Please design the plate that joins a laser gun's carrier to a robot's tool flange.

Datum is the flange's centre, x and y in its face. The flange has six M8 threads on an 80 mm circle, at 30° and every 60° from there, and an 8 mm dowel at x −40 that stands out 8 mm. A ring seated in the flange's recess centres the plate by a 20 mm spigot, 8 mm long. In front stands the carrier, in weldable aluminium: a 6 mm web at x 8 to 14, from y −42 to 42, and two 6 mm ribs at y 42 to 48 and −42 to −48, from x 8 to 66.

Carrier and gun weigh about 3 kg, centred 200 mm ahead; allow 15 N m with acceleration. Nothing may lie more than 85 mm from the centre, or it meets the forearm when the wrist bends. Users will want to bolt on small M6 accessories. Dry workshop, 150 needed yearly.

Fifteen newton metres is little for six M8 screws, so location and welding decide this plate. It is 5052-H32, which welds well to the carrier, laser-cut from 10 mm plate.

The outline is 144 × 100 mm. That leaves 6 mm beyond the ribs' ends and 2 mm beyond their flanks, which is too little for a 3 mm fillet outside. Nor may a weld run along the web's face at x 8 or the ribs' ends there: the 13 mm heads of the screws at x 0 stop 1.5 mm short of them. So the carrier is welded from inside its channel, along the web's face at x 14 and the ribs' inner flanks, where 14 mm or more is free. The ribs' two 3 mm fillets, each 52 mm long, take the 15 N m alone at about 8 N/mm². With 10 mm corners, the furthest point is 84 mm from the centre, just inside the limit.

The ring's spigot goes into a reamed 20 mm hole and the dowel into one of 8.02 mm at x −40. Both are reamed from the flange's side after welding, which can move them by more than the dowel's play. The web's end covers 2 mm of the 20 mm hole's far mouth, so a bottoming reamer with a lead of 1 mm at most stops there at 9.5 mm, which leaves 8.5 mm of full bore for the 8 mm spigot. Ring and dowel together fix place and angle, so the six 9 mm screw holes can be loose. Ten millimetres of thickness takes the whole 8 mm of spigot and dowel with nothing standing proud. The side away from the ribs is free, and four 6.6 mm holes at x −60 serve the accessories there.

The part in build123d (millimetres):

```python
"""Fixture plate."""

import math
from collections import namedtuple
from build123d import *

FLANGE_X = 112
STOCK = 3
LEAD_IN = 0.5
PITCH = {3: 0.5, 4: 0.7, 5: 0.8, 6: 1, 8: 1.25, 10: 1.5, 12: 1.75, 16: 2}
CLEAR = {3: 3.4, 4: 4.5, 5: 5.5, 6: 6.6, 8: 9, 10: 11, 12: 13.5, 16: 18}
WAYS = {"+X": (1, 0, 0), "-X": (-1, 0, 0), "+Y": (0, 1, 0), "-Y": (0, -1, 0), "+Z": (0, 0, 1), "-Z": (0, 0, -1)}
ORIGIN = (0, 0, 0)
Seat = namedtuple("Seat", "name way at d depth over fit", defaults=(0, STOCK + 3, False))
Pad = namedtuple("Pad", "name way at w h over", defaults=(STOCK + 3,))
Holes = namedtuple("Holes", "name way points d depth")
Threads = namedtuple("Threads", "name way points d depth through", defaults=(False,))
BackFace = namedtuple("BackFace", "name way at d depth bore")  # the far side of a wall, which a disc cutter reaches through the bore
Slot = namedtuple("Slot", "name way at d length angle depth")
PAD_CORNER = 11


def facing(way, at=ORIGIN):
    """The plane through `at` that looks along `way`."""
    return Plane(at, x_dir=(0, 1, 0) if way[1] == "X" else (1, 0, 0), z_dir=WAYS[way])


def spots(way, at, pairs):
    return [tuple(facing(way, at).from_local_coords((u, v, 0))) for u, v in pairs]


def polar(r, angle):
    return r * math.cos(math.radians(angle)), r * math.sin(math.radians(angle))


def bolt_ring(way, at, pcd, n, turn=0):
    return spots(way, at, [polar(pcd / 2, (k + 0.5) * 360 / n + turn) for k in range(n)])


def level(places, z):
    return [(x, y, z) for x, y in places]


def rod(way, at, d, start, end):
    return Solid.make_cylinder(d / 2, end - start, facing(way, at).offset(start))


def spun(points, plane=Plane.XY):
    """A solid of revolution about the plane's normal, through (diameter, height) points."""
    return Solid.revolve(Face(Wire.make_polygon([(d / 2, 0, z) for d, z in points])), 360, Axis.Z).transform_shape(plane.reverse_transform)


def tangents(circles):
    """Outward normals of the lines that join circles (u, v, r), taken anticlockwise; a negative r is a hollow."""
    return [math.atan2(v1 - v0, u1 - u0) - math.acos((r0 - r1) / math.hypot(u1 - u0, v1 - v0)) for (u0, v0, r0), (u1, v1, r1) in zip(circles, circles[1:] + circles[:1])]


def outline(circles, inset=0.0, plane=Plane.XY):
    """The closed line of arcs and tangents round these circles, set in by `inset`."""
    normals, edges = tangents(circles), []

    def point(circle, angle):
        return plane.from_local_coords((circle[0] + (circle[2] - inset) * math.cos(angle), circle[1] + (circle[2] - inset) * math.sin(angle), 0))

    for k, circle in enumerate(circles):
        before, after = normals[k - 1], normals[k]
        sweep = (after - before) % math.tau if circle[2] > 0 else -((before - after) % math.tau)
        edges.append(Edge.make_three_point_arc(point(circle, before), point(circle, before + sweep / 2), point(circle, after)))
        edges.append(Edge.make_line(point(circle, after), point(circles[(k + 1) % len(circles)], after)))
    return Wire(edges)


def box_outline(u0, u1, v0, v1, r):
    return [(u1 - r, v1 - r, r), (u0 + r, v1 - r, r), (u0 + r, v0 + r, r), (u1 - r, v0 + r, r)]


def prism(plane, circles, start, end, inset=0.0):
    return Solid.extrude(Face(outline(circles, inset, plane.offset(start))), plane.z_dir * (end - start))


def cutters(feature):
    """What the tools of one feature take away."""
    f = feature
    if isinstance(f, Seat):
        mouth = [(f.d, -LEAD_IN), (f.d + 2 * LEAD_IN, 0)] if f.fit else []
        return [spun([(0, -f.depth), (f.d, -f.depth), *mouth, (f.d + 2 * LEAD_IN * f.fit, f.over), (0, f.over)], facing(f.way, f.at))]
    if isinstance(f, Pad):
        return [prism(facing(f.way, f.at), box_outline(-f.w / 2, f.w / 2, -f.h / 2, f.h / 2, PAD_CORNER), 0, f.over)]
    if isinstance(f, BackFace):
        return [rod(f.way, f.at, f.d, -f.depth, 0)]
    if isinstance(f, Slot):
        return [prism(facing(f.way, f.at), [(*polar(side * (f.length - f.d) / 2, f.angle), f.d / 2) for side in (-1, 1)], -f.depth, 0.5)]
    if isinstance(f, Holes) or f.through:
        return [rod(f.way, p, f.d, -f.depth - 0.5 * isinstance(f, Threads), 0.5) for p in f.points]
    pilot, floor = f.d - PITCH[f.d], -f.depth - 2 * PITCH[f.d]
    return [spun([(0, floor - 0.3 * pilot), (pilot, floor), (pilot, -f.depth), (f.d, -f.depth), (f.d, 0.5), (0, 0.5)], facing(f.way, p)) for p in f.points]


def machine(features):
    for way in dict.fromkeys(f.way for f in features):
        add([cutter for f in features if f.way == way for cutter in cutters(f)], mode=Mode.SUBTRACT)


TOOL_PCD = 80
TOOL_SCREW = 8
TOOL_DOWEL = 8
TOOL_SCREWS = bolt_ring("+X", (FLANGE_X, 0, 0), TOOL_PCD, 6)
FIXTURE_PLATE, FIXTURE_CORNER, FIXTURE_T = (-72, 72, -50, 50), 10, 10  # no corner reaches the forearm when the wrist bends
SPARE_HOLES = [(-60, z) for z in (-38, -14, 14, 38)]
RING_SEAT = 20
FIXTURE_PLATE_CUTS = [Holes("screws", "+Z", [(y, z, FIXTURE_T) for x, y, z in TOOL_SCREWS], CLEAR[TOOL_SCREW], FIXTURE_T),
                      Holes("spare holes", "+Z", level(SPARE_HOLES, FIXTURE_T), CLEAR[6], FIXTURE_T),
                      Holes("dowel", "+Z", [(-TOOL_PCD / 2, 0, FIXTURE_T)], TOOL_DOWEL + 0.02, FIXTURE_T),
                      Holes("hollow dowel", "+Z", [(0, 0, FIXTURE_T)], RING_SEAT, FIXTURE_T)]

with BuildPart() as plate:
    add(prism(Plane.XY, box_outline(*FIXTURE_PLATE, FIXTURE_CORNER), 0, FIXTURE_T))
    machine(FIXTURE_PLATE_CUTS)

result = plate.part
```
